A robot's lifting boom is a channel with two equal sides, 14 mm apart. This is one side; two are needed a year. The boom turns from -2° to 43°.

Datum: the pivot, x outward, z up, in mm.

- Pivot: a fixed sleeve, 5 across, passes through. A block between the sides runs on it, so this part must not touch it.
- The block, from x = -7 to 22, hands over its load by two 3 mm pins at (12, 0) and (17, 7).
- Channel floor: 3 thick, z -1 to 2, with 12 long tabs at x = 36, 80 and 124.
- End cap: on the face x = 177, z -1 to 14.
- Tool post: hangs down between the sides, glued to their inner faces from x = 146 to 162, up to z = 10.
- A pull link, 7 wide, runs back from a pin at (3.9, 10.3) in the plane of one side.
- A fixed disc ends 8 behind the pivot, with its top 6.5 below it.
- Load: 0.20 N m of bending per side.

Bending is light: 200 N mm on a plate 3 mm thick and 21 mm deep gives about 1 MPa. Birch plywood, 3 mm thick and laser-cut, is therefore strong enough and keeps the boom light.

Below the pivot the root is rounded to 7 mm about it, so it turns clear of the disc 8 mm behind. The square corner at (-7, 5) swings out to 8.6 mm, but stays over 5 mm above the disc. The pivot hole is 5.5 mm, which keeps the wood off the sleeve. The load comes in through the two pins, 8.6 mm apart. Each takes 0.20 / 0.0086 = 23 N, or 2.6 MPa on the wood.

Above the pivot the plate is cut away behind x = 9 and above z = 5, because the link runs in that plane. At the lowest boom position about 1 mm is left under the link. Only one side needs this notch, but both have it, so that one drawing serves.

Three slots take the floor's tabs. Beyond x = 162 the lower edge rises to meet the cap. A 2.2 mm hole stands near the outer end.

CAD program (CadQuery, mm):

```python
"""Boom side, drawn flat: y here is the brief's z, and the thickness runs along z."""

import cadquery as cq

PLY = 3
PLAY = 0.2  # of a tab or pin in its laser-cut hole
TAB = 12
PIVOT_D = 5
PIN_D = 3
BOOM_L, BOOM_TOP, BOOM_ROOT_R = 177, 14, 7
FLOOR_Z = -1
FLOOR_TABS = (36, 80, 124)
KNUCKLE_PINS = [(12, 0), (17, 7)]
LINK_NOTCH, LINK_NOTCH_R = (9, 5), 3.5  # room for the link in the boom's side
POST_X = (146, 162)
SIDE_HOLE, PIN_HOLE_D = (141, 9), 2.2


# The root that turns about the pivot, then along the lower edge to the tip and back along the top.
outline = (
    cq.Workplane("XY")
    .moveTo(0, -BOOM_ROOT_R)
    .lineTo(POST_X[1], -BOOM_ROOT_R)
    .lineTo(BOOM_L, FLOOR_Z)
    .lineTo(BOOM_L, BOOM_TOP)
    .lineTo(LINK_NOTCH[0], BOOM_TOP)
    .lineTo(LINK_NOTCH[0], LINK_NOTCH[1] + LINK_NOTCH_R)
    .tangentArcPoint((LINK_NOTCH[0] - LINK_NOTCH_R, LINK_NOTCH[1]), relative=False)
    .lineTo(-BOOM_ROOT_R, LINK_NOTCH[1])
    .lineTo(-BOOM_ROOT_R, 0)
    .tangentArcPoint((0, -BOOM_ROOT_R), relative=False)
    .close()
)

side = (
    outline.extrude(PLY)
    .faces(">Z")
    .workplane(origin=(0, 0, PLY))
    .pushPoints([(x, FLOOR_Z + PLY / 2) for x in FLOOR_TABS])
    .rect(TAB + PLAY, PLY + PLAY)
    .cutThruAll()
    .pushPoints([(0, 0)])
    .hole(PIVOT_D + 0.5)
    .pushPoints(KNUCKLE_PINS)
    .hole(PIN_D + PLAY)
    .pushPoints([SIDE_HOLE])
    .hole(PIN_HOLE_D)
)

result = side
```
